This part joins a camera housing to the end of a robot's tilt shaft. Distances run outward from the shaft's shoulder.
- Shaft end: 16 mm in diameter, with a low key 5 mm wide, 16 mm long, standing 1.1 mm proud.
- A locknut, 25 mm outside, bears at 23 mm and draws the part against the shoulder.
- The housing's flat wall is at 20 mm. It has a 28 mm hole and four M4 threads on a 46 mm circle, at 45 degrees to the key's line; the screws come from the shaft's side.
- A hardened 4 x 12 mm pin limits the tilt. It sits 14.5 mm off the axis, in line with the key, and stands out 3.4 mm beyond the shoulder, into a groove of the head.
- Torque: up to 14 N m, on the key or on one pin.
- The housing must sit square and without play. 240 a year.

The bore, the spigot and the faces share one axis, so I turn the hub from 6061-T6 bar, ream the bore and broach the keyway. If the key alone took 14 N m, that is 1,750 N on about 12 mm2, or 145 MPa. The alloy yields near 240 MPa, and the clamped shoulder helps.

The boss is 38 mm in diameter, because the stop pin's hole needs metal on both sides: 3.2 mm toward the keyway and 2.4 mm outside. On the stop the pin pushes with 14 / 0.0145 = 966 N. Its hole is 8.6 mm deep; with the pin's overhang, the pressure at its mouth is about 150 MPa.

A flange of 56 x 8 mm squares the housing, and the screw heads just pass the boss. A 27.9 mm spigot, 3 mm long, centres the housing in its 28 mm hole, and its end is the locknut's seat.

The part in FreeCAD (millimetres):

```python
"""Tilt hub."""

import math
import FreeCAD as App
import Part
from FreeCAD import Vector

CLEAR = {3: 3.4, 4: 4.5, 5: 5.5, 6: 6.6, 8: 9}
TILT_STUB_D = 16
TILT_KEY = (5, 16)
TILT_KEYWAYS = (1.9, 1.2)
TILT_HUB_L, TILT_HUB_D, TILT_FLANGE_D, TILT_FLANGE, TILT_PCD, TILT_PILOT_D, TILT_PILOT_H = 20, 38, 56, 8, 46, 28, 3
STOP_R = 14.5
STOP_PIN = (4, 12)
STOP_PIN_OUT = 3.4


def sin(angle):
    return math.sin(math.radians(angle))


def cos(angle):
    return math.cos(math.radians(angle))


def tan(angle):
    return math.tan(math.radians(angle))


def circle(d, count, start=0):
    """Points evenly spaced on a bolt circle."""
    return [(d / 2 * cos(start + k * 360 / count), d / 2 * sin(start + k * 360 / count)) for k in range(count)]


def rod(d, z0, z1, at=(0, 0)):
    return Part.makeCylinder(d / 2, z1 - z0, Vector(at[0], at[1], z0))


def turned(profile):
    """Revolves a profile of (radius, z) about z."""
    points = [Vector(r, 0, z) for r, z in profile]
    face = Part.Face(Part.makePolygon(points + points[:1]))
    return face.revolve(Vector(0, 0, 0), Vector(0, 0, 1), 360)


def drilled(d, depth, at):
    """A blind hole up from the underside that ends in the drill's point."""
    point = Part.makeCone(d / 2, 0, d / 2 / tan(59), Vector(at[0], at[1], depth))
    return rod(d, 0, depth, at).fuse(point)


def key_slot(width, reach, z0, z1):
    """The broached keyway in a hub's +x side."""
    return Part.makeBox(reach, width, z1 - z0, Vector(0, -width / 2, z0))


TILT_KEY_TOP = TILT_STUB_D / 2 + TILT_KEYWAYS[1]


def make_tilt_hub():
    bore, boss, rim, pilot, step, end = TILT_STUB_D / 2, TILT_HUB_D / 2, TILT_FLANGE_D / 2, TILT_PILOT_D / 2 - 0.05, TILT_HUB_L - TILT_FLANGE, TILT_HUB_L + TILT_PILOT_H
    part = turned([(bore + 0.3, 0), (boss - 0.5, 0), (boss, 0.5), (boss, step), (rim, step), (rim, TILT_HUB_L), (pilot, TILT_HUB_L), (pilot, end - 0.5), (pilot - 0.5, end), (bore, end), (bore, 0.3)])
    part = part.cut(key_slot(TILT_KEY[0], TILT_KEY_TOP, 0, end))
    for p in circle(TILT_PCD, 4, 45):
        part = part.cut(rod(CLEAR[4], step, TILT_HUB_L, p))
    return part.cut(drilled(STOP_PIN[0] + 0.1, STOP_PIN[1] - STOP_PIN_OUT, (STOP_R, 0)))


result = make_tilt_hub()
Part.show(result)
```
